Equipment is fastened to the top of a robot car with M8 nuts for 8 mm slots; the nut's body is 15.4 wide, 6 high and 20 long. This part offers the slot, along y on each side of the car. It lies on a flat steel plate 1.5 mm thick and 494 mm long, whose edge is 19 mm from the part's centreline. From the middle of the underside, M4x8 screws come up through the plate at y ±40 and ±115. A plastic cap 31 mm long closes each end; it pushes two plugs of 6.7 x 11.7 mm into the part at x ±13.5, 8 mm up, with a barb below each, 11 mm in. Each part carries 100 N, which may pull upward on one nut. Yearly need: 400.

One section over the whole length calls for an extrusion, in 6063-T6, which takes thin walls and anodises well. It is 38 wide, up to the plate's edge, and 16 high. Sawn to 431 mm, it leaves room for both caps on the plate.

The slot is 8.2 wide over a groove of 16 x 7, under lips 2 mm thick. A nut that pulls with 100 N bends them by 50 x 3.9/(20 x 2²/6) = 15 MPa. When something is clamped on top, the lips are squeezed between it and the nut and hardly bend.

Under the groove 7 mm of solid floor remains. It is tapped M4 from below, so the screws hold in 6.5 mm of thread and the slot stays free from end to end.

A hollow cell of 7 x 12 on each side saves metal and takes the caps' plugs. Four 4 mm holes in the underside catch their barbs.

The model, in FreeCAD:

```python
"""Rail."""

import FreeCAD as App
import Part
from FreeCAD import Vector

SIDES = (1, -1)
RAIL_W = 38
RAIL_H = 16
RAIL_L = 431
RAIL_SLOT, RAIL_LIP, RAIL_GROOVE, RAIL_WALL = 8.2, 2, (16, 7), 2
RAIL_CELL = (RAIL_W / 2 - RAIL_GROOVE[0] / 2 - 2 * RAIL_WALL, RAIL_H - 2 * RAIL_WALL)
RAIL_CELL_X = (RAIL_W - RAIL_CELL[0]) / 2 - RAIL_WALL
RAIL_SCREW_Y = (-115, -40, 40, 115)  # from below, so that the slot is free from end to end
BARB_Y = 11
BARB_HOLE = 4


def grid(size, centre=(0, 0)):
    """The four corners of a hole pattern."""
    return [(centre[0] + i * size[0] / 2, centre[1] + j * size[1] / 2) for i in SIDES for j in SIDES]


def both_sides(half):
    """A closed outline from its half at x > 0."""
    return half + [(-p[0], *p[1:]) for p in reversed(half)]


def outline(corners):
    """A face in the XZ plane from square corners (x, z) or (x, z, radius)."""
    points = [Vector(c[0], 0, c[1]) for c in corners]
    radii = [c[2] if len(c) > 2 else 0 for c in corners]
    count = len(points)
    bends = []
    for i, (point, radius) in enumerate(zip(points, radii)):
        back = (points[i - 1] - point).normalize()
        ahead = (points[(i + 1) % count] - point).normalize()
        middle = point + (back + ahead) * (radius * (1 - 0.5 ** 0.5))
        bends.append((point + back * radius, middle, point + ahead * radius))
    edges = []
    for i, (start, middle, end) in enumerate(bends):
        if radii[i]:
            edges.append(Part.Arc(start, middle, end).toShape())
        edges.append(Part.LineSegment(end, bends[(i + 1) % count][0]).toShape())
    return Part.Face(Part.Wire(edges))


def drill(piece, points, diameter, depth):
    """Holes from below into the piece."""
    return piece.cut([Part.makeCylinder(diameter / 2, depth, Vector(x, y, 0)) for x, y in points])


def rail_section():
    """As (x, z): slot 8 for M8 slot nuts, between two cells."""
    lip, floor = RAIL_H - RAIL_LIP, RAIL_H - RAIL_LIP - RAIL_GROOVE[1]
    section = outline(both_sides([(RAIL_W / 2, 0, 0.5), (RAIL_W / 2, RAIL_H, 0.5), (RAIL_SLOT / 2, RAIL_H, 0.5), (RAIL_SLOT / 2, lip),
                                  (RAIL_GROOVE[0] / 2, lip, 0.5), (RAIL_GROOVE[0] / 2, floor, 0.5)]))
    cells = []
    for s in SIDES:
        (x1, z1), (x2, z2), (x3, z3), (x4, z4) = grid(RAIL_CELL, (s * RAIL_CELL_X, RAIL_H / 2))
        cells.append(outline([(x1, z1, 1), (x2, z2, 1), (x4, z4, 1), (x3, z3, 1)]))
    return section.cut(cells).Faces[0]


RAIL_FLOOR = RAIL_H - RAIL_LIP - RAIL_GROOVE[1]
BARB_HOLES = grid((2 * RAIL_CELL_X, RAIL_L - 2 * BARB_Y))

rail = rail_section().translated(Vector(0, -RAIL_L / 2, 0)).extrude(Vector(0, RAIL_L, 0))
rail = drill(rail, [(0, y) for y in RAIL_SCREW_Y], 4, RAIL_FLOOR)
rail = drill(rail, BARB_HOLES, BARB_HOLE, RAIL_WALL)

result = rail
Part.show(result)
```
